Protect the encoder on the back of a motor. Distances run rearward from the rear cap's face; x and y are from the axis, seen from the output end, y up.

- Inside: board 48 mm across flats; disc 41 mm across, at 11.5; shaft end at 17
- Encoder plug: 13.8 mm wide, centred at x 5, from 1.3 to 5.8, its lead leaving upward; it is plugged in before the cover goes on
- Rear cap: M3 threads at (24.9, -16.1) and every quarter turn; two holes, 2.5 mm wide and 2 deep, at (25.6, 16.4) and opposite
- Gasket: 1 mm thick, to be squeezed to 0.8; its outside is 55.6 mm across the sides and 54.6 mm across the diagonals
- Cable block: bridges cap and cover on a plane at y 27.8; M2.5 screws at x ±12.2, 15 back
- Room: 60 mm square, up to 30 back
- 20,000 a year

The cover needs a deep room, locating pins and a firm seat for the cable block. Die-cast A380 gives all three in one shot; afterwards the top seat and the lead's notch are milled and the holes are drilled.

The end wall is 2.2 mm thick with its outside at 20 mm, which leaves 0.8 mm behind the shaft. The octagonal room is 51.9 mm across flats at the rim.

Four corner lands stand 0.8 mm proud of the rim. They meet the cap under the screws and so fix the gasket's squeeze.

The lead's notch is 15.2 mm wide and open to the rim, so the cover slides on over the plugged lead with 0.7 mm a side. Two cast pins, tapering from 2.2 to 1.6 mm, enter the cap's holes before the lands meet it. They keep the cover clear of the plug and, with 0.15 mm of play all round, bring its milled top only roughly into line with the cap's. A flat bar held against both tops while the cover's screws are tightened makes them level, so the block sits flat.

The part in build123d (millimetres):

```python
"""Encoder cover. The rear cap's face lies at z = -76, and rearward is -z; x and y are as in the brief."""

import math
from functools import cache
from build123d import *

BODY = 56.6
RELIEF_AT = 19.2  # the hollow corners clear the mounting screws
RELIEF_R = 4.4
LOBE_R = 2.2
TIE_AT = (25.6, 16.4)
TIE_HOLE_D = 3.3
END_AT = (24.9, 16.1)  # screws of the encoder cover
FRONT_L = 11
STACK_L = 51
REAR_L = 14
MOTOR_L = 96
DRAFT_OUT = 1.5
DRAFT_IN = 2.5
DRAFT_LONG = 1  # on the rear cap and the encoder cover
ROOM_AF = 51.9  # octagonal room for the encoder
ROOM_R, CAST_R = 2, 0.6
REAR_BODY = 56.8
READER_PLUG_AT = (5, 16.5)
GASKET_SET = 0.8
GASKET_CORNERS = 54.6
LAND_GAP = 0.4  # from the gasket to the lands that the cover is screwed down on
END_WALL = 2.2
END_EDGE_R = 0.6
END_NOTCH_W, END_NOTCH_DEEP, END_NOTCH_R = 15.2, 6.4, 2  # open to the rim, so the cover goes on and off over the plugged lead
END_PIN_D, END_PIN_TIP_D, END_PIN_H = 2.2, 1.6, 1.5  # two cast pins place the cover clear of the plug
SEAT_Y = 27.8  # machined top of rear cap and encoder cover
BLOCK_Z = -81
BLOCK_SCREWS = (24.4, 20)
STACK_TOP = -FRONT_L
STACK_END = STACK_TOP - STACK_L
REAR_Z = STACK_END - REAR_L
END_Z = REAR_Z - GASKET_SET
TIE_HOLES = [(TIE_AT[0], TIE_AT[1]), (-TIE_AT[1], TIE_AT[0]), (-TIE_AT[0], -TIE_AT[1]), (TIE_AT[1], -TIE_AT[0])]
END_HOLES = [(END_AT[0], -END_AT[1]), (END_AT[1], END_AT[0]), (-END_AT[0], END_AT[1]), (-END_AT[1], -END_AT[0])]
END_PINS = TIE_HOLES[::2]
BLOCK_HOLES = [(a * BLOCK_SCREWS[0] / 2, BLOCK_Z + b * BLOCK_SCREWS[1] / 2) for b in (1, -1) for a in (-1, 1)]
BOTTOM = (Align.CENTER, Align.CENTER, Align.MIN)


def turned(point, angle):
    """A point of the plane turned about the origin; a corner radius after it is kept."""
    c, s = math.cos(math.radians(angle)), math.sin(math.radians(angle))
    return (point[0] * c - point[1] * s, point[0] * s + point[1] * c, *point[2:])


def bent(points, radii):
    """Lines and arcs through the points; the first and the last are ends."""
    points, edges = [Vector(p) for p in points], []
    here = points[0]
    for before, corner, after, radius in zip(points, points[1:], points[2:], radii):
        a, b = (before - corner).normalized(), (after - corner).normalized()
        half = math.radians(a.get_angle(b)) / 2
        start = corner + a * (radius / math.tan(half))
        if (start - here).length > 1e-6:
            edges.append(Edge.make_line(here, start))
        here = corner + b * (radius / math.tan(half))
        if radius:
            edges.append(Edge.make_three_point_arc(start, corner + (a + b).normalized() * (radius / math.sin(half) - radius), here))
    return edges + ([Edge.make_line(here, points[-1])] if (points[-1] - here).length > 1e-6 else [])


def outline(corners):
    """A face from corners (x, y) or (x, y, radius)."""
    points = [Vector(c[0], c[1]) for c in corners]
    radii = [c[2] if len(c) > 2 else 0 for c in corners]
    edges = bent([points[-1], *points, points[0]], radii)
    a, b = edges[-1] @ 0, edges[0] @ 1
    face = Face(Wire(edges[1:-1] + ([Edge.make_line(a, b)] if (a - b).length > 1e-6 else [])))
    return face if face.normal_at().Z > 0 else -face


def octagon(across, radius=0):
    return [turned((across / 2, across / 2 * math.tan(math.pi / 8), radius), 45 * k) for k in range(8)]


def block(x0, x1, y0, y1, z0, z1):
    return Solid.make_box(x1 - x0, y1 - y0, z1 - z0, Plane((x0, y0, z0)))


def drafted(face, z0, z1, draft):
    """The face, laid at z0 and drawn to z1, narrowing on its way."""
    with BuildPart(mode=Mode.PRIVATE) as prism:
        with BuildSketch(Plane.XY.offset(z0)):
            add(face)
        extrude(amount=z1 - z0, taper=draft)
    return prism.part


def body_corners(size=BODY):
    half = size / 2
    return [turned(c, 90 * k) for k in range(4) for c in ((half, RELIEF_AT, LOBE_R), (RELIEF_AT, RELIEF_AT, RELIEF_R), (RELIEF_AT, half, LOBE_R))]


def room(rim, floor, draft=DRAFT_IN):
    """The octagonal hollow of a casting, with a round edge at its floor."""
    with BuildPart(mode=Mode.PRIVATE) as hollow:
        add(drafted(outline(octagon(ROOM_AF, ROOM_R)), rim, floor, draft))
        fillet(hollow.edges().group_by(Axis.Z)[-1 if floor > rim else 0], CAST_R)
    return hollow.part


def block_seat(holes):
    """The machined top that the cable block is screwed to, as the solids that it takes away."""
    return [block(-BODY, BODY, SEAT_Y, BODY, -MOTOR_L - 1, STACK_END + 1), *[Solid.make_cylinder(1.25, 7, Plane((x, SEAT_Y, z), z_dir=(0, -1, 0))) for x, z in holes]]


@cache
def encoder_cover_casting():
    with BuildPart() as cover:
        add(drafted(outline(body_corners(REAR_BODY)), END_Z, -MOTOR_L, DRAFT_LONG))
        fillet(cover.edges().group_by(Axis.Z)[0], END_EDGE_R)
        add(room(END_Z, END_WALL - MOTOR_L, DRAFT_OUT), mode=Mode.SUBTRACT)
        # Four lands take the screws' force and set the gasket's squeeze
        with BuildSketch(Plane.XY.offset(END_Z)):
            add(outline(body_corners(REAR_BODY)))
            Rectangle(GASKET_CORNERS + 2 * LAND_GAP, GASKET_CORNERS + 2 * LAND_GAP, rotation=45, mode=Mode.SUBTRACT)
        extrude(amount=GASKET_SET)
        with Locations(*[(x, y, REAR_Z) for x, y in END_PINS]):
            Cone(END_PIN_D / 2, END_PIN_TIP_D / 2, END_PIN_H, align=BOTTOM)
    return cover.part


with BuildPart() as cover:
    add(encoder_cover_casting())
    add(block_seat(BLOCK_HOLES[2:]), mode=Mode.SUBTRACT)
    with Locations(*END_HOLES):
        Hole(TIE_HOLE_D / 2, MOTOR_L)
    with BuildSketch(Plane.XZ.offset(-SEAT_Y)):
        with Locations((READER_PLUG_AT[0], END_Z)):
            RectangleRounded(END_NOTCH_W, 2 * END_NOTCH_DEEP, END_NOTCH_R)
    extrude(amount=4, mode=Mode.SUBTRACT)

result = cover.part
```
